At each end of an air cylinder we slow the piston by shutting its main exhaust. I need the fixed tube that does this. Nearly all the chamber's air flows through it for the rest of the stroke.

Measure from the cap's inner floor, along the bore axis. The cap offers a 10 mm seat, 7.5 mm deep, with a 6.5 mm airway behind it. The piston's nose comes to rest on the floor. In the nose is a hole 13 mm wide, narrowing to 12.5 mm at its bottom, and 32.5 mm deep, with a lip seal for a 12 mm shaft; its lip sits 2.4 to 3 mm behind the nose's face and is 11.6 mm across when free. Braking should begin about 24 mm before the stop. The seal meets the tube at up to 2 m/s, at every stroke, and must not be cut.

8 bar, -20 to 80 °C, filtered air. Quantity: 2,400 a year.

It is a round piece with one through bore, so I turn it from 6061-T6 bar. The load is small and the cap is aluminium too, so the press fit doesn't change with temperature.

The outside is 12 mm, to suit the seal. I make it 28 mm long: about 23.5 mm of braking plus the seal's distance behind the nose and part of the taper. That leaves 4.5 mm to the bottom of the piston's hole. The last 2.5 mm taper to 10.4 mm, smaller than the free lip, so the seal meets a slope and not the tube's end. The taper joins the 12 mm diameter at an 18° corner, and the stretched lip crosses it at every stroke. Left sharp, it could cut the lip, so I round it to a 2 mm radius and polish it on the lathe. The rounding takes 0.3 mm to each side of the corner; the free lip meets the taper 0.6 mm before the corner, so it still lands on the straight slope.

The bore is 6.5 mm, the same as the airway, so the tube adds no throttle. A stub 6.5 mm long and 10.04 mm across gives 0.04 mm of press in the seat, and the 12 mm shoulder stops it on the floor. A slim lead at the stub's end starts it straight.

CAD program (CadQuery, mm):

```python
"""Cushion tube."""

import cadquery as cq

TUBE_SEAT_D = 10
AIRWAY_D = 6.5
EDGE_BREAK = 0.3
PRESS = 0.04  # interference of the cushion tube
CUSHION = 24
TUBE_D, TUBE_STUB_L, TUBE_TAPER_L, TUBE_TIP_D = 12, 6.5, 2.5, 10.4
TUBE_L = CUSHION + 4
TUBE_CORNER_R = 2  # polished: the seal's lip crosses it at every stroke

# Carries the air, and shuts the main exhaust when it enters the cushion seal
stub_r = (TUBE_SEAT_D + PRESS) / 2
section = (
    cq.Sketch()
    .polygon([
        (AIRWAY_D / 2, -TUBE_STUB_L), (stub_r - EDGE_BREAK, -TUBE_STUB_L), (stub_r, 1 - TUBE_STUB_L), (stub_r, 0), (TUBE_D / 2, 0),
        (TUBE_D / 2, TUBE_L - TUBE_TAPER_L), (TUBE_TIP_D / 2, TUBE_L), (AIRWAY_D / 2, TUBE_L), (AIRWAY_D / 2, -TUBE_STUB_L),
    ])
    .vertices(cq.selectors.NearestToPointSelector((TUBE_D / 2, TUBE_L - TUBE_TAPER_L, 0)))
    .fillet(TUBE_CORNER_R)
    .reset()
)
tube = cq.Workplane("XZ").placeSketch(section).revolve(360, (0, 0), (0, 1))

result = tube
```
